- Each eye of a toy robot is a grid of 5 x 7 small lights. This part evens out each dot and stops the window in front from rattling on the light baffle behind.
- Datum: middle of the eye's circuit board face, 34.8 mm from the egg's axis and 83.2 mm above the table, leaning up 16.5°.
- Window's back: 3.6 mm under the egg's skin, a revolved Bezier with radius/height (47.5, 42), (47.2, 66), (44.5, 85), (40.7, 115.6), (16, 117.8), (0, 117.8).
- Baffle's front: the same surface at 4.0 mm.
- Side walls: a square of 21.6 mm at the datum with 3 mm corners, narrowing forward by 28° a side.
- Lit area: 16.4 x 14.3 mm.
- Dry, indoors. 200,000 a year.

The gap is 0.4 mm and varies with three mouldings, so a hard film would either rattle or jam. Frosted silicone does both jobs: it scatters the light and it gives.

I make it 0.3 mm thick, and 0.5 mm only at four pips on its back, 1.2 mm across, two above the lit area and two below. The nominal gap pinches the pips by 0.1 mm and leaves the film between them free. That holds window and baffle apart under light pressure, without adhesive in front of the lights. To squeeze the pips' 4.5 mm² by a fifth takes 0.2 x 1 MPa x 4.5 mm² = 0.9 N in soft silicone, and a few newtons at most because they can't spread freely.

A film 0.5 mm thick all over would bear on about 230 mm² of baffle: the face of 18 x 18 mm, less 35 dots of 2.4 x 1.1 mm. To squeeze that by a fifth takes 0.2 x 1 MPa x 230 mm² = 46 N even in soft silicone, and more because the film can hardly spread. It would sooner push the baffle off its seat than give. A thicker film would also let light spread sideways from one dot to the next.

Both faces follow the egg. A flat sheet would have to bend two ways at once and could wrinkle where the lights show. At 200,000 a year, pressing it to shape in a mould is reasonable.

The edge follows the tapered side walls with 0.1 mm of clearance. The film is then about 18 mm square, covers every dot, and drops into place from behind.

The part in build123d (millimetres):

```python
"""Diffuser. A frosted film over one eye. Pinched between baffle and lens, it keeps both from rattling"""

from functools import cache
from math import cos, radians, sin, sqrt, tan
from build123d import *

R = 47.5
BAND_Z0 = 39.6
BAND_Z1 = 42
CROWN_Z, BELLY_Z = 117.8, 3.6
DOME = [(R, BAND_Z1), (47.2, 66), (44.5, 85), (40.7, 115.6), (16, CROWN_Z), (0, CROWN_Z)]
BOWL = [(R, BAND_Z0), (47.3, 17.2), (30, 5.8), (21, BELLY_Z), (0, BELLY_Z)]
LENS_BACK = 3.6
EYE_ANGLE, EYE_Z, EYE_LEAN = 19, 84.3, 16.5
DIFFUSER_T, DIFFUSER_PINCH = 0.5, 0.1  # at the pips, which alone are pinched
FILM_T = 0.3  # between the pips
PIP_D, PIPS = 1.2, [(i * 5.25, j * 8) for i in (1, -1) for j in (1, -1)]  # on the back, above and below the dots
BAFFLE = (21.6, 21.6)
BAFFLE_T = 3.8
BAFFLE_TAPER = 28
BAFFLE_FRONT = LENS_BACK + DIFFUSER_T - DIFFUSER_PINCH


@cache
def meridian(depth=0, upper=True):
    """The dome's or the bowl's meridian, so deep under the skin."""
    curve, side = Edge.make_bezier(*(DOME if upper else BOWL)), 1 if upper else -1
    points = [curve @ (k / 24) + Vector(-(curve % (k / 24)).Y, (curve % (k / 24)).X) * side * depth for k in range(25)]
    return Edge.make_spline(points, [curve % 0, curve % 1])


@cache
def egg(depth=0, upper=True):
    """All of the dome or the bowl that lies deeper than this. It runs on past the waist."""
    line = meridian(depth, upper)
    level = BAND_Z1 - 1 - depth if upper else BAND_Z0 + 1 + depth
    with BuildPart() as body:
        with BuildSketch(Plane.XZ):
            with BuildLine():
                add(line)
                Polyline(line @ 1, (0, level), ((line @ 0).X, level), line @ 0)
            make_face()
        revolve(axis=Axis.Z)
    return body.part


def reach(x, z, depth):
    """How far before or behind the axis the dome lies there."""
    return sqrt(meridian(depth).intersect(Axis((0, z, 0), (1, 0, 0))).vertices()[0].X ** 2 - x ** 2)


@cache
def eye_place(side):
    """The middle of an eye board's face, with z outward: left (-1), right (1), or on the front meridian (0)."""
    outward = Vector(0, -cos(radians(EYE_LEAN)), sin(radians(EYE_LEAN)))
    return Rot(0, 0, side * EYE_ANGLE) * Location(Plane(Vector(0, -reach(0, EYE_Z, BAFFLE_FRONT), EYE_Z) - outward * BAFFLE_T, (1, 0, 0), outward))


def eye_seat(less=0):
    """The tapered side walls round baffle and film, from the board's face forward, drawn in by so much on each side."""
    high = BAFFLE_T + 1
    inward = high * tan(radians(BAFFLE_TAPER))
    with BuildPart() as taper:
        with BuildSketch():
            RectangleRounded(BAFFLE[0] - 2 * less, BAFFLE[1] - 2 * less, 3)
        with BuildSketch(Plane.XY.offset(high)):
            RectangleRounded(BAFFLE[0] - 2 * (less + inward), BAFFLE[1] - 2 * (less + inward), 3 - inward)
        loft()
    return taper.part


def eye_egg(depth):
    """The dome, about an eye board's face."""
    return eye_place(0).inverse() * egg(depth)


with BuildPart() as diffuser:
    add(eye_seat(0.1))
    add(eye_egg(LENS_BACK + FILM_T), mode=Mode.SUBTRACT)
    with Locations(*PIPS):  # the two cuts below trim the pips to the egg
        Cylinder(PIP_D / 2, 2 * BAFFLE_T)
    add(eye_egg(LENS_BACK), mode=Mode.INTERSECT)
    add(eye_egg(LENS_BACK + DIFFUSER_T), mode=Mode.SUBTRACT)

result = diffuser.part
```
